Inside a bag clip closer, a level shelf between two side plates 116 mm apart holds the motor and cam that snap clips off their strip. From its front left corner, in mm to the right and back, a NEMA 23 motor (38.1 mm pilot, M5 holes on a 47.14 mm square) hangs under (62.5, 81) and drives a gear on a 12 mm pressed-in pin at (62.5, 41), with a gear centre distance of 40 mm. An M8 × 1 sensor stands at (42, 41), a 20 mm cable bush sits at (16, 33), and M5 screws enter each end 12 and 55 mm back. The cam's follower pushes with up to 290 N, 18.5 mm above the shelf; there is 114 mm of depth before the rear cover, and 150 shelves are made a year.

The gears decide how this piece is made. Their 40 mm centre distance depends on the motor's seat and the pin's hole, so both are bored in one set-up in a single milled plate. A bracket for each would add two joints to that distance.

The plate is 6061 aluminium, 116 × 111 × 12 mm, anodised with the fits left bare. Its depth leaves 3 mm before the rear cover, and 6.4 mm behind the centres of the rear motor screws.

The follower's push tilts the pin with 290 × 18.5 = 5.4 N·m, and the 12 mm thickness gives the pin a seat as long as its diameter. It also leaves 3.5 mm each side of the M5 threads in the ends, which run 10 mm deep. The motor's seat is 38.2 mm, so the pilot drops in with 0.1 mm of play. The sensor screws straight into its own fine thread, so its gap to the gear can be set.

The part in FreeCAD (millimetres):

```python
"""Motor shelf. x runs right, y back and z up from the shelf's top; its front left corner is at x = 12, y = 135."""

import FreeCAD as App
import Part
from FreeCAD import Vector

PITCH = {3: 0.5, 4: 0.7, 5: 0.8, 6: 1, 8: 1.25, 10: 1.5, 12: 1.75, 16: 2}
PLATE = 12
WIDTH = 140
INSIDE = WIDTH - 2 * PLATE
CABLE_HOLES, CABLE_HOLE = [(168, 296), (222, 200)], 20
CABLE_X = 28
SHELF_CABLE_HOLE = (CABLE_X, CABLE_HOLES[0][0])
MOTOR_PITCH = 47.14
PILOT = 38.1
CLIP_X = 43
SHELF_YS = (135, 246)
SHELF_SCREW_YS = (147, 190)
MODULE = 1
PINION_TEETH = 20
GEAR_TEETH = 60
CAM_R = 16
CAM_THROW = 3
PIVOT_D = 12
BREAKER_T = 6
ARM_W = 16
ARM_TAIL = 64
BREAKER_X = CLIP_X - 0.5 - BREAKER_T
ARM = (BREAKER_X + BREAKER_T + ARM_W / 2, 112)
FOLLOWER = (ARM[0], ARM[1] + ARM_TAIL)
CAM = (FOLLOWER[0] + 11 + CAM_R - CAM_THROW, FOLLOWER[1])
PINION = (CAM[0], CAM[1] + MODULE * (PINION_TEETH + GEAR_TEETH) / 2)
HOME_R = 20.5
HOME = (CAM[0] - HOME_R, CAM[1])


def motor_holes(centre):
    return [(centre[0] + a * MOTOR_PITCH / 2, centre[1] + b * MOTOR_PITCH / 2) for a in (-1, 1) for b in (-1, 1)]


def drill(body, points, d):
    return body.cut([Part.makeCylinder(d / 2, PLATE + 2, Vector(x, y, -PLATE - 1)) for x, y in points])


def tap(body, x, way, points, m, depth):
    for y, z in points:
        start, inward = Vector(x, y, z), Vector(way, 0, 0)
        thread = Part.makeCylinder(m / 2, depth, start, inward)
        core = Part.makeCylinder((m - PITCH[m]) / 2, depth + 3 * PITCH[m], start, inward)
        body = body.cut(thread).cut(core)
    return body


shelf = Part.makeBox(INSIDE, SHELF_YS[1] - SHELF_YS[0], PLATE, Vector(PLATE, SHELF_YS[0], -PLATE))
shelf = drill(shelf, [PINION], PILOT + 0.1)
shelf = drill(shelf, motor_holes(PINION), 5)
shelf = drill(shelf, [CAM], PIVOT_D)
shelf = drill(shelf, [HOME], 8)  # M8 x 1
shelf = drill(shelf, [SHELF_CABLE_HOLE], CABLE_HOLE)
for x, way in ((PLATE, 1), (WIDTH - PLATE, -1)):
    shelf = tap(shelf, x, way, [(y, -PLATE / 2) for y in SHELF_SCREW_YS], 5, 10)

result = shelf
Part.show(result)
```
